Front and both sides of a control cabinet, closed in one go by this hood.

Datum: floor's underside, mid-width, at the hood's front face; y to the rear.

- Chassis inside: 296.2 mm wide, 500 mm high, back at y = 115. M4 nuts each side at (y, z) = (18, 10), (98, 10), (105, 180), (105, 356).
- Temperature controller: 92 × 92 mm cut-out at x = 83, z = 429. Timer: 45 × 45 mm at x = −111, z = 429.
- Stop button: 22.3 mm hole, right side, y = 48, z = 250.
- Air unit on the left side: M4 at y = 78, z = 281 and 349.
- The fitter wires a plate behind the front, x = ±110, z = 70 to 310, with the hood on. A cover, M4 screws at x = ±138, z = 40, 160 and 280, then closes that access.
- Relay and power supply give off a few watts.
- Earthed; 30 yearly.

One U of 1.5 mm steel makes all three faces with two folds and no welds. It is 300 mm wide outside, so the chassis has 0.4 mm of room each side for powder and bend scatter. The sides reach back 115 mm, level with the chassis.

Behind the cover the front has an opening of 250 × 290 mm. It shows the whole wiring plate and leaves a strip beside it for the cover's nuts. These are clinch nuts, because M4 would hold poorly in a thread cut into thin sheet.

Warm air needs a way in and a way out. Five slots of 50 × 4 mm low on the left side and five near the top make a draught without a fan.

All cut-outs are made by laser while the sheet is flat. Edges are brushed, then the hood is folded and powder coated, with the earth stud's spot masked.

CAD program (CadQuery, mm):

```python
"""Cabinet hood. The brief's datum lies at x = 31, y = 222, z = 0 here; the axes run the same way."""

import cadquery as cq

CLINCH_HOLE = 5.4

ENTRY_AT = (300, 315)
ENTRY_EAR = 42
SHEET = 1.52
CAB_X = (-119, 181)
CAB_Y = (222, 337)
CAB_H = 500
CAB_MID = sum(CAB_X) / 2
CAB_W, CAB_D = CAB_X[1] - CAB_X[0], CAB_Y[1] - CAB_Y[0]
HOOD_AT = [(240, 10), (320, 10), (CAB_Y[1] - 10, 180), (CAB_Y[1] - 10, 356)]
HOOD_FIXING = 5
VENT, VENT_AT = (50, 4), [(275, z + 10 * k) for z in (100, 420) for k in range(5)]  # in the left side
OPENING = (250, 290)
OPENING_Z = 182
DOOR_AT = [(x, z) for x in (CAB_X[0] + 12, CAB_X[1] - 12) for z in (40, 160, 280)]
PID = dict(at=(114, 429), cut=92)
DWELL = dict(at=(-80, 429), cut=45)
ENTRY_NUTS_AT = [(ENTRY_AT[0], ENTRY_AT[1] + s * (ENTRY_EAR - 8)) for s in (-1, 1)]
STOP_HOLE, STOP_AT = 22.3, (270, 250)  # IEC 60947-5-1
HOOD_STUD, HOOD_STUD_AT = 4, (272, 70)  # earth stud, one wire on it

front = cq.Workplane("XZ", origin=(0, CAB_Y[0], 0))
left = cq.Workplane("YZ", origin=(CAB_X[0], 0, 0))
right = cq.Workplane("YZ", origin=(CAB_X[1], 0, 0))

# bent sheet, open at the back, top and bottom
inside = (
    cq.Workplane("XY")
    .box(CAB_W - 2 * SHEET, CAB_D - SHEET, CAB_H, centered=False)
    .edges("|Z and <Y")
    .fillet(SHEET)
    .translate((CAB_X[0] + SHEET, CAB_Y[0] + SHEET, 0))
)
hood = (
    cq.Workplane("XY")
    .box(CAB_W, CAB_D, CAB_H, centered=False)
    .edges("|Z and <Y")
    .fillet(2 * SHEET)
    .translate((CAB_X[0], CAB_Y[0], 0))
    .cut(inside)
)

# front: door opening, instruments and door nuts
opening = front.center(CAB_MID, OPENING_Z).rect(*OPENING).extrude(-SHEET).edges("|Y").fillet(8)
hood = hood.cut(opening)
for kind in (PID, DWELL):
    hood = hood.cut(front.pushPoints([kind["at"]]).rect(kind["cut"], kind["cut"]).extrude(-SHEET))
hood = hood.cut(front.pushPoints(DOOR_AT).circle(CLINCH_HOLE / 2).extrude(-SHEET))

# sides: vents, fixings, cable entry, stop button and earth stud
hood = (
    hood.cut(left.pushPoints(VENT_AT).slot2D(*VENT).extrude(SHEET))
    .cut(left.pushPoints(HOOD_AT).circle(HOOD_FIXING / 2).extrude(CAB_W))
    .cut(left.pushPoints(ENTRY_NUTS_AT).circle(CLINCH_HOLE / 2).extrude(SHEET))
    .cut(right.pushPoints([STOP_AT]).circle(STOP_HOLE / 2).extrude(-SHEET))
    .cut(left.pushPoints([HOOD_STUD_AT]).circle(HOOD_STUD / 2).extrude(SHEET))
)

result = hood
```
